Design the upright that carries the column of a laboratory reactor, 20 a year, for a shop that saws, drills and TIG welds. It stands on a 50 mm square aluminium beam, and heights count from there: two saddles, 24 mm thick, bear on its front face at 363 and 423 mm, each drawn on by two M6 screws 28 mm apart, whose 10 mm heads must be put in from behind and bear on a loose plate, 45 x 80 x 6 mm, inside the post. A 150 N shove from any side acts 1,328 mm up, a heating jacket overhangs the post from 492 mm, and the reactor as a whole may not exceed 20 kg.

The post must take bending from any side and hold a plate inside, so it is 50 mm square tube in 6063-T6, sawn to 440 mm and drilled. It matches the beam's width and is welded to it all round.

At the foot, 150 N x 1.328 m = 199 N m on 5.9 cm³ gives 34 MPa, or 48 MPa if the shove is diagonal; welded 6063 bears about 65 MPa. At the lower screws 145 N m is left, but the holes cut the section to about 4.0 cm³, so a forward shove gives 36 MPa. No weld has softened the metal there.

The 2 mm wall leaves 46 mm inside for the 45 mm plate, which is lowered in from the open top. The front wall has 6.6 mm holes for the screws, and the back wall has 11 mm holes in line, through which the heads pass. The top ends 5 mm above the upper saddle, well below the jacket.

The part in build123d (millimetres):

```python
"""Post. The saddles' screws go in through the back wall and clamp the front wall under the backing plate."""

from build123d import *

LIP_EDGE = 0.3
FRAME_TUBE = 50
FRAME_WALL = 2
POST_LENGTH = 440
Z_RAIL = 22
Z_POST = Z_RAIL + FRAME_TUBE
Z_GUIDE, Z_SADDLE = 435, 495
SADDLE_SCREW_X = 14
SADDLE_HOLE, SADDLE_SINK = 6.6, 11


def frame_tube(length, wall=FRAME_WALL):
    """Along z, about its middle."""
    with BuildPart() as tube:
        with BuildSketch():
            RectangleRounded(FRAME_TUBE, FRAME_TUBE, wall)
            Rectangle(FRAME_TUBE - 2 * wall, FRAME_TUBE - 2 * wall, mode=Mode.SUBTRACT)
        extrude(amount=length / 2, both=True)
    return tube.part


def post_screws():
    return [(x, z - Z_POST) for z in (Z_GUIDE, Z_SADDLE) for x in (-SADDLE_SCREW_X, SADDLE_SCREW_X)]


with BuildPart() as post:
    with Locations((0, 0, POST_LENGTH / 2)):
        add(frame_tube(POST_LENGTH))
    for hole, side in ((SADDLE_HOLE, -1), (SADDLE_SINK, 1)):
        with Locations(*[Plane((x, side * FRAME_TUBE / 2, z), z_dir=(0, side, 0)) for x, z in post_screws()]):
            CounterSinkHole(hole / 2, hole / 2 + LIP_EDGE, FRAME_WALL, 90)

result = post.part
```
